- Job: the fixed half of a tilt clamp on a dividing head. It hooks behind a belt on the tilting drum, so the drum is held when tight and captive when slack.
- Datum: the axis of a 34 mm blind bore in the base, parallel to the tilt axis and 114 mm from it; z = 0 at the belt's side, positive outward.
- Bore: floor at z = -30, mouth at z = +21.
- Belt: 104 mm radius. Its flank is a 20° undercut cone through radius 103 at z = 0, running inward to a filleted root at 97.6. Beyond the belt the drum has 95 mm radius.
- An M10 rod on the bore's axis pulls toward the floor with 15 kN.
- The base has a hole for an M6 screw through the floor, 11 mm from the axis on the side away from the drum.
- Oil, coolant and chips.
- 800 a year.

The clamp has to seat on the bore's floor and still present a matching cone to the belt. I make it a 33.96 mm plug, 38 mm long, so it slides into the bore and ends 13 mm below the mouth.

One side is cut away round the tilt axis at 107.5 mm radius, which clears the belt by 3.5 mm. That cut leaves 1.5 mm of steel beside the M10 thread, so it can go little deeper. Above it a lip reaches in over the belt, with a 20° cone that lies on the flank. The lip ends 97 mm from the tilt axis, 2 mm short of the drum.

The M10 thread runs the full length and takes the 15 kN. A blind M6 thread in the tail takes the screw that keeps the clamp in the base when the rod is slack.

The material is 42CrMo4, bought tempered, because the thread and the narrow lip carry the whole pull. The cone and the cut-away are milled.

The part in build123d (millimetres):

```python
"""Near clamp. Screwed fast to the base: it keeps the head captive, and is its datum across the table."""

from math import cos, radians, tan
from build123d import *

RUN = 0.04
PITCH = {3: 0.5, 4: 0.7, 5: 0.8, 6: 1, 8: 1.25, 10: 1.5, 12: 1.75, 16: 2}  # ISO metric coarse
TAP_DEPTH = {4: 7.5, 5: 9.5, 6: 11, 8: 14, 10: 12.5}
LEAD_IN = 0.5
DOVETAIL = 20
DOVETAIL_ROOT = 97.6
DOVETAIL_EDGE = 103
CLAMP_R = 114
CLAMP_D = 34
NEAR_TAIL = 30
CLAMP_NEAR = 8
CLAMP_WALL_R = 107.5
CLAMP_LIP = 1.6
CLAMP_FILLET = 3
CLAMP_SCREW_AT = (-11, 0)
FLIP = Rot(180, 0, 0)
CUT = Mode.SUBTRACT


class Turned(BasePartObject):
    """A half section of (diameter, z) corners, revolved about z; a third number chamfers its corner."""

    def __init__(self, *corners, mode=Mode.ADD):
        at, points = [Vector(c[0] / 2, c[1]) for c in corners], []
        for i, corner in enumerate(corners):
            ends = (at[i - 1], at[(i + 1) % len(at)])
            points += [at[i] + (end - at[i]).normalized() * corner[2] for end in ends] if any(corner[2:]) else [at[i]]
        with BuildPart() as solid:
            with BuildSketch(Plane.XZ):
                Polygon(*points, align=None)
            revolve(axis=Axis.Z)
        super().__init__(solid.part, mode=mode)


class Shaft(Turned):
    """Steps of (diameter, z at which it ends) from z = start, with both ends chamfered; the diameters in seats have a lead-in."""

    def __init__(self, start, *steps, bore=0, ends=(0.5, 0.5), seats=(), mode=Mode.ADD):
        starts = [start] + [z for _, z in steps]
        corners = [(d, z) for (d, end), begin in zip(steps, starts) for z in (begin, end)]
        between = [(d, z, LEAD_IN * (round(d) in seats and d == max(e for e, at in corners if at == z))) for d, z in corners[1:-1]]
        super().__init__((bore, start), (*corners[0], ends[0]), *between, (*corners[-1], ends[1]), (bore, starts[-1]), mode=mode)


def bore(d, start, end):
    Shaft(start, (d, end), ends=(0, 0), mode=CUT)


def drilled(d, depth):
    Turned((0, 0), (d, 0), (d, -depth), (0, -depth - 0.18 * d), mode=CUT)


def tapped(d, depth=None):
    depth = depth or TAP_DEPTH[d]
    bore(d, -depth, 0)
    drilled(d - PITCH[d], depth + 3 * PITCH[d])


def off_dovetail(r, distance):
    """The place (r, z) at a distance from the belt's flank; z runs outward from the belt's side."""
    return r, (r - DOVETAIL_EDGE) * tan(radians(DOVETAIL)) + distance / cos(radians(DOVETAIL))


def dovetail_cut(radius, start, end):
    """A ring that lies on the flank and ends in fillets: outside it, or inside for a negative radius."""
    with BuildPart(mode=Mode.PRIVATE) as cutter:
        with BuildSketch(Plane.XZ):
            SlotArc(Edge.make_line(off_dovetail(start, radius), off_dovetail(end, radius)), 2 * abs(radius))
        revolve(axis=Axis.Z)
    return cutter.part


def tilt_clamp(tail, length, hole):
    """A plug whose cone bears on the belt's dovetail flank and draws the body into the cradle."""
    r, z = off_dovetail(CLAMP_WALL_R - CLAMP_FILLET, -CLAMP_FILLET)
    cone = dovetail_cut(-CLAMP_FILLET, DOVETAIL_ROOT, r)
    with BuildPart() as clamp:
        Shaft(-tail, (CLAMP_D - RUN, length), bore=hole)
        with Locations((CLAMP_R, 0)):
            Turned((0, -tail), (2 * CLAMP_WALL_R, -tail), (2 * CLAMP_WALL_R, z), (2 * r, z), (2 * r, -CLAMP_LIP), (0, -CLAMP_LIP), mode=CUT)
            add(cone, mode=CUT)
    return clamp.part


with BuildPart() as clamp:
    add(tilt_clamp(NEAR_TAIL, CLAMP_NEAR, 10))
    with Locations(Pos(*CLAMP_SCREW_AT, -NEAR_TAIL) * FLIP):
        tapped(6)

result = clamp.part
```
